The beam of a gantry rests on two hollow welded uprights. This part is an upright's inner wall. Someone must reach through it to tighten the guide block screws after the beam is on.

Positions run rearward from the top plate's front edge, and upward from the base plate's upper face.

- Base plate: from -115 to 330 mm.
- Back plate: its inner face is at 323.65 mm.
- Top plate: underside at 153.8 mm, from 0 to 330 mm.
- Front plate: inner face plumb at -108.65 mm up to about 70 mm, then a 10 mm bend and a slope back at 40 degrees from level, to the top plate's front edge.
- Block screws: two groups of four M8 heads on the base plate, centred at 45 and 270 mm, and 49 to 89 mm inside the wall.
- Fore-and-aft force: 1,600 N. Stiffness matters more than strength.
- Openings must close against spray.
- Yearly need: 120.

Access shapes this wall. Two round holes of 90 mm let a hand and a key reach the two groups of screws. Their centres are at 55 and 250 mm, 81 mm above the base plate, so each lies beside its group. An M5 thread 60 mm either side of each hole's centre holds a cover against spray.

The outline follows the inner faces of the plates round it, with the 10 mm radius at the front bend, so every edge can be welded. It is 432 mm long.

I laser-cut it from 12.7 mm mild steel. Stress does not ask for that: level with the holes 219 x 12.7 mm remains, and 1,600 N gives 0.6 MPa in shear. The thickness makes up for the stiffness lost to the holes and helps the wall stay flat under welds on all sides. The threads are cut after welding, when heat can no longer distort them.

The part in CadQuery (millimetres):

```python
"""Upright web, drawn lying flat: from the brief's datum X runs rearward and Y upward; Z runs through the thickness.
WEB_HAND_Z and the other levels among the constants count from the floor."""

import math
import cadquery as cq

UP = cq.Vector(0, 0, 1)
SIDES = (-1, 1)
PLATE = 6.35
HEAVY = 12.7
BED_Z = 335
SIDE_TUBE = (228.6, 228.6, 7.94)  # width, height, wall
SIDE_TOP = BED_Z + SIDE_TUBE[1]
CAP_TOP = 710
BLOCK = {30: (45, 6, 60, 97.4, 70, 40, 10), 25: (40, 5.5, 48, 84, 58, 35, 8)}
JOINT_T = 17
UPRIGHT_Y0 = -115
UPRIGHT_Y1 = 330
UPRIGHT_TOP = 808
NOSE_SLOPE = 40
Y_SEAT_Z = SIDE_TOP + HEAVY
SADDLE_Z = Y_SEAT_Z + BLOCK[30][0]
SADDLE_T = 15.88
WEB_Z0 = SADDLE_Z + SADDLE_T
WEB_Z1 = UPRIGHT_TOP - JOINT_T
HAND_HOLE = 90
HAND_SCREW = 60
WEB_HAND_Y, WEB_HAND_Z = (55, 250), 718  # beside the blocks' screws


def drill(body, spots, d):
    return body.faces(">Z").workplane(origin=(0, 0, 0)).pushPoints(spots).hole(d)


def inset(path, by):
    """The open path moved to its left, with mitred corners."""
    normals = [UP.cross(cq.Vector(*b) - cq.Vector(*a)).normalized() for a, b in zip(path, path[1:])]
    pairs = zip([normals[0], *normals], [*normals, normals[-1]])
    return [(cq.Vector(*p) + (m + n) * (by / (1 + m.dot(n)))).toTuple()[:2] for p, (m, n) in zip(path, pairs)]


def nose_path():
    """Outside of the upright's front plate: plumb, then sloping back to the top plate."""
    run = -UPRIGHT_Y0 - PLATE * math.sin(math.radians(NOSE_SLOPE))
    knee = CAP_TOP - WEB_Z0
    return [(UPRIGHT_Y0 + run, knee + run * math.tan(math.radians(NOSE_SLOPE))), (UPRIGHT_Y0, knee), (UPRIGHT_Y0, 0)]


peak, knee, _ = inset(nose_path(), PLATE)
top, rear = WEB_Z1 - WEB_Z0, UPRIGHT_Y1 - PLATE

web = (
    cq.Workplane("XY")
    .polyline([(knee[0], 0), (rear, 0), (rear, top), (0, top), peak, knee])
    .close()
    .extrude(HEAVY / 2, both=True)
    .edges("|Z")
    .edges(cq.selectors.NearestToPointSelector((*knee, 0)))
    .fillet(10)
)
web = drill(web, [(y, WEB_HAND_Z - WEB_Z0) for y in WEB_HAND_Y], HAND_HOLE)
web = drill(web, [(y + s * HAND_SCREW, WEB_HAND_Z - WEB_Z0) for y in WEB_HAND_Y for s in SIDES], 5)

result = web
```
